An electric motor's aluminium housing gets hot enough to burn a hand, and needs a hot-surface sign.

- Place: a flat side of the anodised housing, 72 mm long and 44 mm high between its rounded edges.
- The sign is the usual warning triangle, at least 12 mm high so that it reads from half a metre.
- The surface reaches 105 °C and is wiped with oily rags.
- It must stay on for the motor's life without screws or holes, since the housing is sealed.
- 50,000 a year.

Holes are ruled out, so the sign is a self-adhesive polyester label, die-cut from a roll. Polyester film stands 105 °C and oil. The adhesive must stand them too, so it is a permanent acrylic rated for at least 120 °C: a rubber-based one softens on so hot a housing and lets go.

It is an equilateral triangle of 17.5 mm side before rounding. The corners have a radius of 1.5 mm, because a sharp corner is the first place a rag lifts. Rounding takes 1.5 mm off the tip and leaves the sign 13.7 mm high, above the 12 mm asked. At 0.15 mm thick, it offers little edge to catch. It lies wholly on the flat, so nothing bends over the housing's rounded edges and peels.

The model, in CadQuery:

```python
"""Warning label."""

import math
import cadquery as cq

FOIL = 0.15  # labels; their print is left off
WARNING_SIDE = 17.5
WARNING_R = 1.5


def polar(radius, angle):
    return radius * math.cos(math.radians(angle)), radius * math.sin(math.radians(angle))


WARNING_CORNERS = [polar(WARNING_SIDE / math.sqrt(3), 90 + 120 * k) for k in range(3)]

label = (
    cq.Workplane("XY")
    .polyline(WARNING_CORNERS)
    .close()
    .extrude(FOIL)
    .edges("|Z")
    .fillet(WARNING_R)
)

result = label
```
